Two roller pumps in a benchtop flow cytometer share one base, kept apart from the optics so that motor vibration doesn't reach the laser beam. Please design that base.

From its centre, x to the front and y to the right:

- Motors hang below at (±40, 0). Each is 56.4 mm square and 0.45 kg, with a centring boss 38.1 mm wide and 1.6 mm high. Its 5 mm flange has 5.1 mm holes on a 47.14 mm square.
- Pump housings stand on top, on the motor axes. Each has a 15.9 mm spigot, 2 mm long, and M3 screws that reach 5 mm down at (±40, ±13) and (±60.3, ±7).
- Five rubber mounts, 15 mm in diameter with M4 threads, stand below at (0, 0) and (±77, ±22.5).

Each motor can give 0.55 N m. Housing and motor must share an axis, as the rollers' squeeze on the tube depends on it. Hose grommets begin 86 mm in front and 96 mm behind; the optics' plate begins 32 mm to the right. Leaks may wet the part. 600 a year.

Housing and motor are both screwed to this plate, so it has to line them up. At each pump a 16.1 mm bore takes the housing's spigot, and a 38.2 mm recess, 2 mm deep, takes the motor's boss. Both can be cut from below in one set-up, which keeps them on one axis. That calls for milling, in aluminium 6061-T6.

The plate is 7.5 mm thick. An M4 x 12 screw passes the motor's 5 mm flange and has 7 mm of thread, ending 0.5 mm under the top face. Over the recess 5.5 mm is left, enough for the housing screws' 5 mm.

The outline is 166 x 59 mm. The outer mounts stand beyond the motors with 1.3 mm to spare (77 - 7.5 - 68.2), and their 12 mm washers still lie wholly on the plate. The fifth mount uses the 23.6 mm gap between the motors and carries the middle. All five holes are 4.5 mm. Each long edge also has a notch 12 mm wide.

The part in CadQuery (millimetres):

```python
"""Pump plate."""

import cadquery as cq

PUMP_PLATE_T = 7.5
PUMP_PITCH = 80
MOTOR_P = 47.14
PUMP_MOUNTS = [(0, 0)] + [(x, y) for x in (-77, 77) for y in (-22.5, 22.5)]
MOTOR_HOLES = [(x * MOTOR_P / 2, y * MOTOR_P / 2) for x in (-1, 1) for y in (-1, 1)]
BOSS_SEAT, BOSS_DEEP, PUMP_SEAT = 38.2, 2, 16.1
PUMP_SCREWS, HOUSING_SCREWS = [(20.3, -7), (20.3, 7)], [(0, -13), (0, 13)]


def at_pumps(places):
    """Places about a pump's axis, for both pumps, the first turned half round."""
    return [(s * (PUMP_PITCH / 2 + x), s * y) for s in (-1, 1) for x, y in places]  # sheath, waste


result = (
    cq.Workplane("XY")
    .box(166, 59, PUMP_PLATE_T, centered=(True, True, False))
    .edges("|Z")
    .fillet(3)
    .faces(">Z")
    .workplane(origin=(0, 0, 0))
    .pushPoints([(0, -30), (0, 30)])
    .slot2D(22, 12, 90)
    .cutThruAll()
    .faces(">Z")
    .workplane(origin=(0, 0, 0))
    .pushPoints(PUMP_MOUNTS)
    .hole(4.5)
    .faces(">Z")
    .workplane(origin=(0, 0, 0))
    .pushPoints(at_pumps(MOTOR_HOLES))
    .hole(4)
    .faces(">Z")
    .workplane(origin=(0, 0, 0))
    .pushPoints(at_pumps(PUMP_SCREWS + HOUSING_SCREWS))
    .hole(3)
    .faces("<Z")
    .workplane(origin=(0, 0, 0))
    .pushPoints(at_pumps([(0, 0)]))
    .cboreHole(PUMP_SEAT, BOSS_SEAT, BOSS_DEEP)  # NEMA 23 centring boss
)
```
